Design the shaft that carries 1.9 N m at up to 172 rpm from a gearmotor down to a bevel pinion, inside a closed casing; 300 are needed a year. Heights are from the point where the bevel gears' axes cross: the pinion has a 10 mm bore, a 3 mm cross hole at 40.5 and its back face at 46, and its teeth push sideways with 207 N at 29. Two 17 x 35 x 10 mm bearings start at 49 and 105, with loose 17.5 mm bore spacers above each, and a coupling sleeve with a 12 mm bore and a 4 mm keyway starts at 161; the motor's own shaft reaches down to 186.

The bores to be filled grow from 10 to 17 mm and shrink again to 12 mm, so this is a stepped shaft turned from C45, 159 mm long, with its seats ground.

A 22 mm collar between 46 and 49 backs the pinion on one side and the lower bearing on the other. All other pieces then stack up from it.

The bearing seats are 17.01 mm, a light press. Between and above them the shaft is relieved to 16.8 mm, so only the short seats have to be pressed through the bearings.

The pinion is pinned through the 3 mm hole. This is the weakest place: 207 N × 11.5 mm = 2.4 N m on a section modulus of 48 mm³ is about 50 MPa in bending, low for C45.

The upper end is 11.98 mm with a keyway 20 mm long and 2.5 mm deep. It stops at 184, leaving 2 mm to the motor's shaft.

The model, in OpenSCAD:

```openscad
// Pinion shaft.

$fn = 96;

PINION_BORE = 10;
PINION_HUB = 18;
PINION_PIN = 40.5;
PINION_BACK = 46;
SMALL = [17, 22.8, 35, 10];
// bearing seats k6, for C3 clearance; a slip fit comes off the shaft's radius
PRESS_R = SMALL[0] / 2 + 0.005;
SLIP = 0.01;
DRIVE_KEYS = [172, 198];
DRIVE_KEY = [4, 20, 2.5, 1.8];
STUB_D = 12;
LOWER_BEARING = 49;
SPACER_L = 46;
UPPER_BEARING = LOWER_BEARING + SMALL[3] + SPACER_L;
COUPLING_Z = UPPER_BEARING + SMALL[3] + SPACER_L;
SPRING_PIN = [3, 20];
STUB_R = STUB_D / 2 - SLIP;
NOSE_R = PINION_BORE / 2 - SLIP;

// [radius, z, chamfer]
PINION_SHAFT = [
    [0, PINION_BACK - 21],
    [NOSE_R, PINION_BACK - 21, 0.5],
    [NOSE_R, PINION_BACK],
    [11, PINION_BACK],
    [11, LOWER_BEARING],
    [PRESS_R, LOWER_BEARING],
    [PRESS_R, LOWER_BEARING + 12],
    [8.4, LOWER_BEARING + 13],
    [8.4, UPPER_BEARING - 3],
    [PRESS_R, UPPER_BEARING - 2],
    [PRESS_R, UPPER_BEARING + 12],
    [8.4, UPPER_BEARING + 13],
    [8.4, COUPLING_Z - 1, 0.5],
    [STUB_R, COUPLING_Z - 1],
    [STUB_R, COUPLING_Z + 23, 0.5],
    [0, COUPLING_Z + 23]
];

function point(corner) = [corner[0], corner[1]];
function toward(a, b, distance) = a + (b - a) * distance / norm(b - a);

// The corners of a turned outline, with its chamfers cut.
function chamfered(outline) = let (n = len(outline)) [
    for (i = [0 : n - 1])
        let (
            corner = point(outline[i]),
            before = point(outline[(i + n - 1) % n]),
            after = point(outline[(i + 1) % n]),
            size = outline[i][2]
        )
        each len(outline[i]) > 2
            ? [toward(corner, before, size), toward(corner, after, size)]
            : [corner]
];

module turned(outline) {
    rotate_extrude()
        polygon(chamfered(outline));
}

module shaft_keyway(d, z, key) {
    translate([d / 2 - key[2], 0, z])
        rotate([90, 0, 90])
            linear_extrude(key[0])
                hull()
                    for (side = [-1, 1])
                        translate([0, side * (key[1] - key[0]) / 2])
                            circle(d = key[0]);
}

module cross_hole(d, z, depth) {
    translate([0, 0, z])
        rotate([90, 0, 90])
            cylinder(d = d, h = depth, center = true);
}

difference() {
    turned(PINION_SHAFT);
    shaft_keyway(STUB_D, DRIVE_KEYS[0], DRIVE_KEY);
    cross_hole(SPRING_PIN[0], PINION_PIN, PINION_HUB);
}
```
